Please design the housing of a plug-in fibre cassette; a separate lid closes its underside. It carries everything and hangs in a panel opening 106 x 30 mm.

Datum: middle of the width, outside of the rear wall, outer face of the lid.

- Front face at y = 113.2. Six adapters, 25.7 x 9.3 mm where they pass through, at x = 0 and ±35, z = 8.4 and 20.1. Each has M2 screws 30.7 apart.
- Rear: two adapters, 9.7 wide and 14.7 high, at x = ±8.2, z = 13.7. M2 screws 20 apart, one above the other.
- Two latches at x = ±59, z = 14.25, each snapping into a 5.6 mm hole in 1.2 mm of material. The front may be 131 mm wide.
- Lid: 1.2 mm thick, M2 screws at x = ±43, y = 26 and 86.

Loads: 40 N forwards on a cord, 50 N backwards on a trunk. Standard punch and brake tools only. 4,000 a year.

Standard punch and brake tools point to one folded blank. I use DC01 steel, 1.2 mm, which suits the latches and gives each M2 adapter screw three pitches of thread. It is punched, tapped, folded six times at 0.6 mm inside radius, and powder coated with the threads masked.

The top carries the rear wall, the side walls and the faceplate. Flanges folded in from the side walls take the lid. Their screw holes are drawn into collars, so the thread is 2 mm deep.

Windows are 0.4 to 0.5 mm larger than the adapters, which leaves clearance after 0.07 mm of coating a face.

Cord pull reaches the latches through the ears. Beside each ear a round-ended notch frees the fold, and 2.1 mm of steel remains between it and the nearest window. A toe on each side wall props the ear's root. It stops 0.2 mm short, so that it clears the ear in the last fold.

The model, in CadQuery:

```python
"""Body."""

import cadquery as cq

SHEET, BEND_R = 1.2, 0.6
BEND_OUT = BEND_R + SHEET
WIDTH, DEPTH, HEIGHT = 101, 112, 28.5  # DEPTH ends at the back of the faceplate
FRONT = DEPTH + SHEET
PLATE_W, EAR_TOP, CORNER_R, EDGE_R = 130, 28.3, 1.5, 0.5
NOTCH_IN, NOTCH_OUT, NOTCH_Z = 49.6, 51.4, 25.5  # round-ended bend relief beside each ear
REAR_FOOT, REAR_SHOULDER = 1.5, 25
SIDE_FOOT, SIDE_END = 1.5, DEPTH - 1.8
TOE_TOP, TOE_END = 6.5, DEPTH - 0.2  # a toe of each side wall clears the ear as it is folded, and props the ear's root under load
FLANGE_FROM, FLANGE_TO, RELIEF = 17.7, 98, 1.2
FLANGE_W = 12
LID_SCREWS = [(x, y) for x in (-43, 43) for y in (26, 86)]
LID_THREAD = 2
COLLAR_H = 0.8
SCREW_D = 2
LC_SCREWS, LC_CUTOUT = 30.7, (26.2, 9.7)  # the outer adapters are screwed on across their windows, and stiffen the ears
LC_COLUMNS, LC_ROWS, LC_ROW_PITCH = (-35, 0, 35), (1, -1), 11.7
LC_CENTRES = [(x, HEIGHT / 2 + row * LC_ROW_PITCH / 2) for row in LC_ROWS for x in LC_COLUMNS]
FRONT_SCREWS = [(x + side * LC_SCREWS / 2, z) for x, z in LC_CENTRES for side in (-1, 1)]
MPO_SCREWS = 20
MPO_CUTOUT = (10.1, 15.1)
MPO_X = 8.2
MPO_Z = 13.7
REAR_SCREWS = [(x, MPO_Z + side * MPO_SCREWS / 2) for x in (-MPO_X, MPO_X) for side in (-1, 1)]
LATCHES = [(x, HEIGHT / 2) for x in (-59, 59)]
EAR_HOLE = 5.6


def block(x, y, z):
    """A box between two values on each axis."""
    return (
        cq.Workplane("XY")
        .box(x[1] - x[0], y[1] - y[0], z[1] - z[0], centered=False)
        .translate((x[0], y[0], z[0]))
    )


def rods(d, z):
    """A rod at each lid screw."""
    return (
        cq.Workplane("XY", origin=(0, 0, z[0]))
        .pushPoints(LID_SCREWS)
        .circle(d / 2)
        .extrude(z[1] - z[0])
    )


def folded(plane, centre, width, height, length):
    """A sheet that is folded all round a rectangle."""
    outer, inner = (
        cq.Workplane(plane, origin=centre)
        .rect(width - 2 * BEND_OUT, height - 2 * BEND_OUT)
        .offset2D(r)
        .extrude(length)
        for r in (BEND_OUT, BEND_R)
    )
    return outer.cut(inner)


half, flat, fold = WIDTH / 2, WIDTH / 2 - BEND_OUT, HEIGHT - BEND_OUT

# Right half: top, with the rear wall and the faceplate folded down
top = (
    folded("YZ", (0, FRONT / 2, HEIGHT / 2), FRONT, HEIGHT, NOTCH_IN)
    .cut(block((0, half), (0, FRONT), (0, NOTCH_Z)))
    .cut(block((flat, half), (0, FRONT - BEND_OUT), (0, HEIGHT)))
)
rear = (
    block((-half, half), (0, SHEET), (REAR_FOOT, REAR_SHOULDER))
    .edges("|Y")
    .fillet(EDGE_R)
    .union(block((-flat, flat), (0, SHEET), (REAR_SHOULDER, fold)))
)
plate = (
    cq.Sketch()
    .polygon([(0, 0), (PLATE_W / 2, 0), (PLATE_W / 2, EAR_TOP), (NOTCH_OUT, EAR_TOP), (NOTCH_OUT, NOTCH_Z),
              (NOTCH_IN, NOTCH_Z), (NOTCH_IN, fold), (0, fold), (0, 0)])
    .vertices(cq.selectors.BoxSelector((NOTCH_IN - 0.1, NOTCH_Z - 0.1, -1), (NOTCH_OUT + 0.1, NOTCH_Z + 0.1, 1)))
    .fillet((NOTCH_OUT - NOTCH_IN) / 2 - 0.01)
    .reset()
    .vertices(">X")
    .fillet(CORNER_R)
    .reset()
    .vertices(cq.selectors.NearestToPointSelector((NOTCH_OUT, EAR_TOP, 0)))
    .fillet(EDGE_R)
    .reset()
)
faceplate = cq.Workplane("XZ", origin=(0, DEPTH, 0)).placeSketch(plate).extrude(-SHEET)

# Side wall, with the lid flange folded in between two reliefs
side_wall = folded(
    "XZ", (0, BEND_OUT, (SHEET + HEIGHT) / 2), WIDTH, HEIGHT - SHEET, BEND_OUT - SIDE_END
).cut(block((-half, half - FLANGE_W), (0, DEPTH), (0, fold)))
for end in ((BEND_OUT, FLANGE_FROM), (FLANGE_TO, SIDE_END)):
    side_wall = side_wall.cut(block((0, half), end, (0, SHEET + BEND_OUT)))
for end in ((BEND_OUT, FLANGE_FROM - RELIEF), (FLANGE_TO + RELIEF, SIDE_END)):
    side_wall = side_wall.union(block((half - SHEET, half), end, (SIDE_FOOT, fold)))
side_wall = side_wall.union(block((half - SHEET, half), (SIDE_END, TOE_END), (SIDE_FOOT, TOE_TOP)))

body = (
    top.union(rear)
    .union(faceplate)
    .union(side_wall)
    .cut(block((-half, 0), (0, FRONT), (0, HEIGHT)))
    .mirror("YZ", union=True)
)

body = body.union(rods(LID_THREAD + SHEET, (2 * SHEET, 2 * SHEET + COLLAR_H)))
body = body.cut(rods(LID_THREAD, (SHEET, 2 * SHEET + COLLAR_H)))
mouth = cq.Solid.makeCone(LID_THREAD / 2 + 0.2, LID_THREAD / 2, 0.2)  # the collar's drawn-in mouth
body = body.cut(
    cq.Workplane("XY", origin=(0, 0, SHEET))
    .pushPoints(LID_SCREWS)
    .eachpoint(lambda loc: mouth.moved(loc), True)
)

rear_cutouts = (
    cq.Workplane("XZ")
    .pushPoints([(-MPO_X, MPO_Z), (MPO_X, MPO_Z)])
    .rect(*MPO_CUTOUT)
    .pushPoints(REAR_SCREWS)
    .circle(SCREW_D / 2)
    .extrude(-SHEET)
)
front_cutouts = (
    cq.Workplane("XZ", origin=(0, DEPTH, 0))
    .pushPoints(LC_CENTRES)
    .rect(*LC_CUTOUT)
    .extrude(-SHEET)
    .edges("|Y")
    .fillet(EDGE_R)
)
front_holes = (
    cq.Workplane("XZ", origin=(0, DEPTH, 0))
    .pushPoints(FRONT_SCREWS)
    .circle(SCREW_D / 2)
    .pushPoints(LATCHES)
    .circle(EAR_HOLE / 2)
    .extrude(-SHEET)
)

result = body.cut(rear_cutouts).cut(front_cutouts).cut(front_holes)
```
